We need a terminal that plugs into a relay socket at one end and carries a fixed contact at the other. Heights count inward from the socket's face. The socket takes a blade 2.6 x 0.5 mm that reaches 6.4 mm outward. The plastic base has its outer floor at 0.8, a slot 2.6 x 0.5 from there to 2.8, and a pocket 2.94 wide from 2.8 to 6.4, open to the inside. The contact's 1.6 mm shank sits at 10.0, on the blade's centre line.

It carries 3 A at 250 V AC. Plugging and pulling must not shift it in the base, and the contact's position has to be adjustable by about a tenth of a millimetre after assembly. Sixteen million a year.

Sixteen million flat parts that carry current and must take a small set suit stamping from 0.5 mm brass C260, silver plated. The full 2.6 mm width gives 1.3 mm², or 2.3 A/mm². A 1 x 2 mm eye near the tip leaves 0.8 mm², or 3.8 A/mm².

Inside the base the strip widens to 3.0 mm, so the 2.94 mm pocket grips its edges. The shoulders at 2.8 stop it from being pulled out. Two small lugs, staked 0.2 mm out over the floor, stop it from being pushed in. The tip is chamfered 0.4 mm at the corners and coined to 0.2 mm thick, to find the socket's spring.

The post stays plain for 2.8 mm between the base and the contact's hole, so it can be bent to set the gap. Beside the 1.6 mm hole the webs are 0.5 mm, one thickness, which a punch can still cut cleanly.

The part in OpenSCAD (millimetres):

```openscad
// Contact terminal, drawn tip up with its shoulder at z = 0.
// The heights in capitals (..._Z) and end_z count outward, toward the tip;
// the socket's face is at RIM_Z, so a height in the brief is RIM_Z less these.

$fn = 96;

DECK_Z = 36.4;
FLOOR_Z = 42;
RIM_Z = 42.8;
SIDES = [-1, 1];
PIN_W = 2.6;
PIN_T = 0.5;
PIN_L = 6.4;
SEAT_Z = 40;
POST_W = 3;
PIN_TIP = RIM_Z + PIN_L - SEAT_Z;
EYE_W = 1;
EYE_L = 2;
EYE_FROM_TIP = 1.8;
TIP_CHAMFER = 0.4;
TIP_FACE = 0.1;  // half the thickness left at the tip
STAKE_W = 0.5;
STAKE_H = 0.8;
STAKE_OUT = 0.2;
CONTACT_Z = 32.8;
SHANK_D = 1.6;
POST_END = 1.5;

floor_z = FLOOR_Z - SEAT_Z;
face = PIN_T / 2;
eps = 0.01;

// A symmetric outline from its right half.
function both_sides(half) =
    concat(half, [for (i = [len(half) - 1 : -1 : 0]) [-half[i][0], half[i][1]]]);

// The origin is at the shoulder; the inner end lies at end_z.
module terminal_outline(end_z) {
    end = end_z - SEAT_Z;
    deck = DECK_Z - SEAT_Z;
    w = POST_W / 2;
    p = PIN_W / 2;
    polygon(both_sides([
        [p - 0.4, end], [p, end + 0.4], [p, deck], [w, deck + 0.4],
        [w, 0], [p, 0], [p, PIN_TIP - TIP_CHAMFER], [p - TIP_CHAMFER, PIN_TIP]
    ]));
}

module eye() {
    translate([0, PIN_TIP - EYE_FROM_TIP])
        hull()
            for (s = SIDES)
                translate([0, s * (EYE_L - EYE_W) / 2])
                    circle(d = EYE_W);
}

module lead_in(s) {
    k = 0.1;  // the slope runs on past both of its ends
    dy = k * (face - TIP_FACE);
    dz = k * TIP_CHAMFER;
    rotate([90, 0, 90])
        linear_extrude(PIN_W + 2 * eps, center = true)
            polygon([
                [s * (face + dy), PIN_TIP - TIP_CHAMFER - dz],
                [s * (face + dy), PIN_TIP + dz],
                [s * (TIP_FACE - dy), PIN_TIP + dz]
            ]);
}

// A wedge standing out of the plane at y, on side s; over widens it outwards.
module stake(s, y, over = 0) {
    translate([s > 0 ? PIN_W / 2 - STAKE_W : -PIN_W / 2 - over, 0, 0])
        rotate([90, 0, 90])
            linear_extrude(STAKE_W + over)
                polygon([
                    [y + eps, floor_z], [y - STAKE_OUT, floor_z],
                    [y, floor_z + STAKE_H], [y + eps, floor_z + STAKE_H]
                ]);
}

difference() {
    union() {
        rotate([90, 0, 0])
            linear_extrude(PIN_T, center = true)
                difference() {
                    terminal_outline(CONTACT_Z - POST_END);
                    eye();
                    translate([0, CONTACT_Z - SEAT_Z])
                        circle(d = SHANK_D);
                }
        // lugs staked out over the floor
        for (s = SIDES)
            stake(s, -face);
    }
    for (s = SIDES) {
        lead_in(s);  // coined lead-in
        stake(s, face, eps);
    }
}
```
